Please design the surface that carries a wheelchair's cushion and its 100 kg rider (1,000 N). It lies on the seat frame. Datum is a line across the chair; forward is positive. Two 30 mm round rails run fore and aft, 250 mm either side of the centreline, with vertical 5.5 mm holes at 80, 260 and 495 mm. Three cross bars, 25 mm wide and flush with the rails' tops, have their middles at 20, 215 and 410 mm. The leg rests' tubes rise above the rails from 556 mm forward, the backrest's plates stand 267 mm from the centreline, its tubes end just inside those plates, 5 mm above the rails' tops, and the armrest's front socket stands 260 mm out on the right, from 379 to 445 mm forward, so keep clear of all four. The rider may drop onto one spot, so assume that a single bay between two bars takes everything. Drinks get spilled. Two a year.

A flat sheet is enough, because the bars come every 195 mm. With all 1,000 N spread over one bay about 500 mm wide, 3 mm of aluminium 5052-H32 sees 33 MPa and sags 1.2 mm. At 2 mm it would sag about 4 mm, which the rider would feel as a hollow.

The front 110 mm lie beyond the last bar, with only the rails under their sides. A rider who perches there to get on or off may spread all 1,000 N over them. Reckoned as a cantilever, the sheet then sees 73 MPa, under half its yield of 160 MPa, and the middle of its front edge sags about 5 mm. In the ride the thighs put about a quarter of that there, and it sags just over 1 mm.

The sheet is 518 mm wide, so it covers the rails' screw line with 9 mm to spare and stays 8 mm inside the backrest's plates. It clears the armrest's socket by 1 mm, twice what the screws' play lets it shift, and passes under the backrest's tubes with 2 mm to spare. It runs from 40 mm behind the datum to 532 mm ahead, 24 mm short of the leg rests' tubes.

Six 5.5 mm holes match those in the rails for M5 screws. The corners are rounded to 12 mm, to spare legs and cushion.

Laser cutting makes outline and holes in one go without a tool. 5052 resists spilled drinks, and powder coating covers the bare edges.

CAD program (FreeCAD, mm):

```python
"""Seat pan. y = 0 is the brief's datum, but y runs to the rear, so forward is negative; z = 0 is the underside."""

import FreeCAD as App
import Part
from FreeCAD import Vector

CLEAR = {2: 2.4, 2.5: 2.9, 3: 3.4, 4: 4.5, 5: 5.5, 6: 6.6, 8: 9, 10: 11}
RAIL_X = 250
PAN, PAN_SCREWS = (259, -532, 40, 3), (-495, -260, -80)  # half width, front, rear, thickness
SIDES = (-1, 1)


def drilled(shape, spots, d, depth):
    """Holes that go into a face, against each place's z."""
    return shape.cut([Part.makeCylinder(d / 2, depth, spot, Vector(0, 0, -1)) for spot in spots])


def block(low, high, radius=0, along=Vector(0, 0, 1)):
    """A box between two corners, with the edges along one axis rounded."""
    size = high - low
    box = Part.makeBox(size.x, size.y, size.z, low)
    if radius:
        edges = [e for e in box.Edges if abs(e.Curve.Direction.dot(along)) > 0.99]
        box = box.makeFillet(radius, edges)
    return box


half, front, rear, t = PAN
pan = block(Vector(-half, front, 0), Vector(half, rear, t), 12)
pan = drilled(pan, [Vector(side * RAIL_X, y, t) for y in PAN_SCREWS for side in SIDES], CLEAR[5], t)

result = pan
Part.show(result)
```
